Two identical short shafts carry the drive for a robot's tool flange through the side of its wrist. Each has a bevel gear at one end and a spur gear at the other.

Positions run along the shaft from the bevel pair's apex:
- Bevel gear, 10 mm bore: 11 to 22 mm, then a 0.5 mm shim
- Ball bearings 10 × 22 × 6 mm: 22.5 to 28.5 and 50 to 56 mm, inner rings pressed on
- Spur gear, 10 mm bore: 56 to 70 mm
- Both gears take 3 × 3 × 10 mm keys, in line with each other
- Peak torque 7.5 Nm, both ways; the bevel's tooth force of about 660 N acts at 11.4 mm
- The sleeve between the bearings has a 19 mm bore
- Greased; 400 a year

Gears and bearings all ask for 10 mm, and only the middle is free. I keep that at 10 mm too. A shoulder there would mean turning from thicker bar, while a plain 59 mm pin is faced from bright bar and ground centreless over its whole length. At 10.01 mm it presses into every inner ring and hub.

The bevel end is the weak place, where the 1.8 mm deep keyway leaves a core of about 8.2 mm. There 660 N × 11.6 mm bends it to 140 MPa, and 7.5 Nm twists it to about 70 MPa. Together that is some 185 MPa, reversing at a notch. Mild steel would have little in hand, so I use 42CrMo4.

Both keyways are 3 mm wide and run out at the shaft's ends, on the same side. The ends have 0.5 mm lead-ins for pressing.

The part in CadQuery (millimetres):

```python
"""Cross shaft."""

import cadquery as cq

LEAD_IN = 0.5
PRESS = 0.01  # oversize of shafts in bearings and keyed hubs, k5 to m5
KEYWAY = {3: (3, 1.8, 1.4), 6: (6, 3.5, 2.8), 8: (7, 4, 3.3)}  # DIN 6885: height, shaft depth, hub depth

FAR_Y = 70
GEAR_Y = 56
MITRE_FRONT = 11

DIAMETER = 10
SMALL_KEY = (3, 10)
CROSS_KEYS = [MITRE_FRONT + 5.5, GEAR_Y + 8]

shaft = (
    cq.Workplane("XY", origin=(0, 0, MITRE_FRONT))
    .circle((DIAMETER + PRESS) / 2)
    .extrude(FAR_Y - MITRE_FRONT)
    .faces("<Z or >Z")
    .edges()
    .chamfer(LEAD_IN)
)

# The key seats are cut from the nominal diameter down.
width, length = SMALL_KEY
depth = KEYWAY[width][1]
key_seats = (
    cq.Workplane("YZ", origin=(DIAMETER / 2 - depth, 0, 0))
    .pushPoints([(0, middle) for middle in CROSS_KEYS])
    .rect(width, length + width)
    .extrude(depth)
    .edges("|X")
    .fillet(width / 2 - 0.01)
)

result = shaft.cut(key_seats)
```
